- Front or rear wall of the lift-off lid of a transport case, 510 mm wide outside.
- Measure from the middle of the wall, at the plane where lid meets base.
- Along the joint, an aluminium channel with an 8.4 mm slot grips this wall; the slot's floor is 6 mm from the plane.
- The lid's top has its outer face at 96 mm and a rebate for this wall that leaves 4 mm of wood.
- The side walls have rebates at their ends that leave 4 mm of wood outside this wall's end.
- Rivets of 4.8 mm hold the metal edging, at (±218, 12.5), (±238, 12.5), (±238, 34), (±215.5, 41.5), (±200.5, 56.5) and (±75, 75.5).
- The loaded case, 200 N, may stand on a corner fitting riveted to this wall.
- Used indoors; there is no paint shop.
- Mass up to 0.2 kg, 6,000 pieces a year.

The channel's slot points to a panel of 8 mm, which leaves 0.4 mm for pushing the channel on. Laminated poplar plywood suits: it comes finished, and this wall weighs about 0.17 kg, where birch at 700 kg/m³ would weigh 0.24.

The neighbours set the outline. Between the side walls' rebates there is 510 - 2 x 4 = 502 mm. From the slot's floor at 6 mm to the bottom of the top's rebate at 92 mm there is 86 mm. The wall is therefore a plain rectangle of 502 x 86 mm. The rebates are all in the other panels, so this one needs only an outline and holes on the router.

The twelve holes are 5.4 mm for 4.8 mm rivets. The play lets each rivet find the holes in the metal parts, and a corner load is spread over several of them.

The part in CadQuery (millimetres):

```python
"""Lid end wall.

The origin is in the middle of the wall, at the plane where lid meets base, on the outer face.
The lid's top lies towards -y, so heights from that plane are negative here; the wood lies towards -z.
"""

import cadquery as cq

WIDTH = 510
LID_H = 96
PLY = 8
WALL = 1.5
REBATE = PLY / 2
GROOVE_H = 4.5
GROOVE_BACK = GROOVE_H + WALL
RIVET_CLEAR = 5.4  # play for the 4.8 mm rivets, so that they find the holes in the metal parts
RIM_RIVET = 12.5
ANGLE_RIVET = 20.5
ANGLE_PITCH = 150
CORNER_RIVETS, BRACE_RIVETS, BRACE_LOW = [(39.5, 54.5), (54.5, 39.5)], (17, 37), 34


def both_sides(points):
    return [(side * x, y) for x, y in points for side in (-1, 1)]


def shell_rivets(length, height):
    """The rivets that every wall has, by the stack that they grip."""
    return {"Angle rivet": both_sides([(ANGLE_PITCH / 2, ANGLE_RIVET - height)]),
            "Fitting rivet": both_sides([(length / 2 - a, b - height) for a, b in CORNER_RIVETS]),
            "Brace rivet": both_sides([(length / 2 - BRACE_RIVETS[0], -BRACE_LOW)]),
            "Rim rivet": both_sides([(length / 2 - a, -RIM_RIVET) for a in BRACE_RIVETS])}


def points(*patterns):
    return [point for pattern in patterns for group in pattern.values() for point in group]


height = LID_H
edge = GROOVE_BACK
rivets = points(shell_rivets(WIDTH, LID_H))

panel = (
    cq.Workplane("XY")
    .center(0, -(edge + height - REBATE) / 2)
    .rect(WIDTH - 2 * REBATE, height - edge - REBATE)
    .extrude(-PLY)
    .faces(">Z")
    .workplane(origin=(0, 0, 0))
    .pushPoints(rivets)
    .hole(RIVET_CLEAR)
)

result = panel
```
